Shaft of a 400 W servo motor, 3,000 rpm. Datum: mounting face, rearward positive, mm.

- Output end: 14 h6 from −30, shoulder at −5, M5 end hole, key 5 x 5 x 20 centred at −18.
- Seal lip for 15, between −3 and 2.
- Front bearing: bore 15, from 4.5 to 15.5, held both ways; room for a 1 mm circlip ahead of it.
- Rotor sheets and end rings: bore 17.05, from 21.5 to 76.5, fitted from the rear. Each sheet has a tongue 2.9 wide that reaches in to radius 7.3.
- Rear bearing: bore 12, from 89.6 to 97.6, pushed forward with 100 N.
- Encoder hub: bore 8 with a flat, from 103.5, drawn on by an M3 screw. Flat, sheet tongues and key lie in line on one side, as the encoder's commutation signals are set for a north pole at the flat.
- Loads: 1.53 N·m; 200 N sideways at −18; 70 N inward.
- 20,000 a year.

Everything behind the front bearing goes on from the rear, so the steps fall that way: collar 20, then 17, 14, 12, 10 and 8. The collar backs the front bearing on one side and stops the rotor on the other. A 14.3 groove takes the circlip.

With bearing middles at 10 and 93.6, the belt bends the shaft most near the front bearing. Under its rear edge, at the 14.6 relief, 5.3 N·m gives about 17 MPa. Plain C45 is ample, and it can be hardened under the seal lip, where lint would wear a soft surface.

It is turned from bar, milled, and ground between centres. Each ground seat ends in a 1.1 wide relief for the wheel. The 3 mm tongue way has its floor at radius 7.2, above the 14 neck, so it runs out freely at the rear. The keyway is 3 deep and slightly tight on the key.

CAD program (build123d, mm):

```python
"""Shaft."""

import math
from build123d import *

FRAME = 60
FLANGE_L = 9.5
HOUSING_L = 85.5
SHIELD_L = 6.5
SHIELD_AT = FLANGE_L + HOUSING_L
SHIELD_END = SHIELD_AT + SHIELD_L
STOCK = 0.5
LEAD = 0.4
LEAD_L = 1
BEYOND = FRAME  # a diameter clear of the shaft
PITCH = {2: 0.4, 3: 0.5, 5: 0.8, 12: 1}
SCREW = 3
FRONT_BORE = 15
FRONT_W = 11
REAR_BORE = 12
REAR_W = 8
BEARING_FIT = 0.01
FRONT_BEARING_AT = 4.5
SHAFT_CLIP_GROOVE = 14.3
SHAFT_CLIP_SLOT = 1.1
WAVE_H = 1.4
SHIM_T = 0.5
REAR_FLOOR = 2
BORE_CLIP_AT = FRONT_BEARING_AT + FRONT_W
SHIM_AT = SHIELD_END - REAR_FLOOR - SHIM_T
REAR_BEARING_AT = SHIM_AT - WAVE_H - REAR_W
STACK_AT = 24.5
SHEET_T = 0.5
SHEETS = 98
STACK_L = SHEETS * SHEET_T
STACK_END = STACK_AT + STACK_L
CORE_SEAT_D = 17
TONGUE_WAY_W = 3
TONGUE_WAY_DEPTH = 1.3
RING_T = 3
SHAFT_D, SHAFT_OUT = 14, 30
SHAFT_STEP_AT = -5  # a hub with a 1 mm chamfer stops 1 clear of pilot and seal
KEY_W = 5
KEY_L = 20
KEYWAY_DEPTH = 3
KEY_AT = -18
KEYWAY_W = KEY_W - 0.03  # P9
END_THREAD, END_THREAD_DEPTH = 5, 10
COLLAR_D, NECK_D, TAIL_D, RELIEF = 20, 14, 10, 0.2
STUB_D, STUB_AT, STUB_L, STUB_FLAT, STUB_THREAD_DEPTH = 8, SHIELD_END + 2, 9, 0.5, 8.5
STUB_END = STUB_AT + STUB_L


def tan(degrees):
    return math.tan(math.radians(degrees))


def outline(points, plane=Plane.XY):
    """A polygon; a third number on a point rounds that corner."""
    with BuildSketch(plane) as sketch:
        with BuildLine():
            Polyline(*[p[:2] for p in points], close=True)
        make_face()
        for x, y, radius in [p for p in points if len(p) == 3]:
            fillet(sketch.vertices().sort_by_distance((x, y, 0))[0], radius)
    return sketch.sketch


def section(*points):
    """A half section, as (radius, z), to revolve about Z."""
    return outline(points, Plane.XZ)


def within(contour):
    """The section between a contour and the axis."""
    return section((0, contour[0][1]), *contour, (0, contour[-1][1]))


def band(inner_d, outer_d, z, width):
    """The section of a plain ring or groove."""
    return section((inner_d / 2, z), (outer_d / 2, z), (outer_d / 2, z + width), (inner_d / 2, z + width))


def discs(points, d, plane=Plane.XY):
    with BuildSketch(plane) as sketch:
        with Locations(*points):
            Circle(d / 2)
    return sketch.sketch


def level(z):
    return Plane.XY.offset(z)


def tapped(points, d, depth, plane):
    """Blind tapped holes that go down from a plane, each with the tap drill's deeper end."""
    with BuildPart() as holes:
        extrude(discs(points, d, plane), amount=-depth)
        extrude(discs(points, d - PITCH[d], plane), amount=-depth - 2 * PITCH[d])
    return holes.part


COLLAR_END, CORE_SEAT_END, REAR_SEAT_END = STACK_AT - RING_T, STACK_END + RING_T + LEAD_L, REAR_BEARING_AT + REAR_W + LEAD_L
SHAFT_FRONT = [(SHAFT_D, -SHAFT_OUT, SHAFT_STEP_AT, True), (FRONT_BORE + BEARING_FIT, SHAFT_STEP_AT, BORE_CLIP_AT, True), (COLLAR_D, BORE_CLIP_AT, BORE_CLIP_AT + LEAD_L, False)]
SHAFT_REAR = [
    (STUB_D, STUB_END, STUB_AT, True), (TAIL_D, STUB_AT, REAR_SEAT_END, False), (REAR_BORE + BEARING_FIT, REAR_SEAT_END, REAR_BEARING_AT, True),
    (NECK_D, REAR_BEARING_AT, CORE_SEAT_END, False), (CORE_SEAT_D, CORE_SEAT_END, COLLAR_END, True), (COLLAR_D, COLLAR_END, BORE_CLIP_AT + 2 * LEAD_L, False),
]
TONGUE_WAY_FLOOR, TONGUE_WAY_FROM = CORE_SEAT_D / 2 - TONGUE_WAY_DEPTH, STACK_AT - TONGUE_WAY_W / 2
STUB_FLAT_FROM = STUB_AT + SHAFT_CLIP_SLOT


def stepped(steps, stock=0):
    """The contour of steps, each given as diameter, start, end and whether it is ground, with its lead-in; any stock goes on the ground ones."""
    contour = []
    for d, start, end, ground in steps:
        way, r = math.copysign(1, end - start), d / 2 + stock * ground
        across, along = (LEAD, LEAD_L * (LEAD + stock) / LEAD) if ground else (RELIEF, RELIEF)
        contour += [(round(d) / 2 - across, start), (r, start + way * along), (r, end)]
    return contour


def reliefs(steps):
    """The wheel's run-out at each ground shoulder: floor diameter, and the groove's front edge."""
    return [(round(d) - 2 * RELIEF, min(end, end - math.copysign(SHAFT_CLIP_SLOT, end - start))) for d, start, end, ground in steps if ground]


SHAFT_FRONT_GROOVES = [*reliefs(SHAFT_FRONT), (SHAFT_CLIP_GROOVE, FRONT_BEARING_AT - SHAFT_CLIP_SLOT)]
SHAFT_REAR_GROOVES = reliefs(SHAFT_REAR)

with BuildPart() as shaft:
    revolve(within(stepped(SHAFT_FRONT) + stepped(SHAFT_REAR)[::-1]), Axis.Z)
    for d, z in SHAFT_FRONT_GROOVES + SHAFT_REAR_GROOVES:
        revolve(band(d, BEYOND, z, SHAFT_CLIP_SLOT), Axis.Z, mode=Mode.SUBTRACT)
    with BuildSketch(Plane.YZ.offset(SHAFT_D / 2 - KEYWAY_DEPTH)):
        with Locations((0, KEY_AT)):
            SlotOverall(KEY_L, KEYWAY_W, rotation=90)
    extrude(amount=KEY_W, mode=Mode.SUBTRACT)
    with BuildSketch(Plane.YZ.offset(TONGUE_WAY_FLOOR)):
        with Locations((0, (TONGUE_WAY_FROM + CORE_SEAT_END + TONGUE_WAY_W) / 2)):
            SlotOverall(CORE_SEAT_END + TONGUE_WAY_W - TONGUE_WAY_FROM, TONGUE_WAY_W, rotation=90)
    extrude(amount=TONGUE_WAY_W, mode=Mode.SUBTRACT)
    with Locations((STUB_D / 2 - STUB_FLAT, 0, STUB_FLAT_FROM)):
        Box(STUB_D, STUB_D, STUB_L, align=(Align.MIN, Align.CENTER, Align.MIN), mode=Mode.SUBTRACT)
    add(tapped([(0, 0)], END_THREAD, END_THREAD_DEPTH, Plane((0, 0, -SHAFT_OUT), z_dir=(0, 0, -1))), mode=Mode.SUBTRACT)
    add(tapped([(0, 0)], SCREW, STUB_THREAD_DEPTH, level(STUB_END)), mode=Mode.SUBTRACT)
    for d, z, way in ((END_THREAD, -SHAFT_OUT, 1), (SCREW, STUB_END, -1)):  # 60 degree centres
        revolve(within([(d / 2 + STOCK, z), (d / 2 - STOCK, z + way * 2 * STOCK / tan(30))]), Axis.Z, mode=Mode.SUBTRACT)

result = shaft.part
```
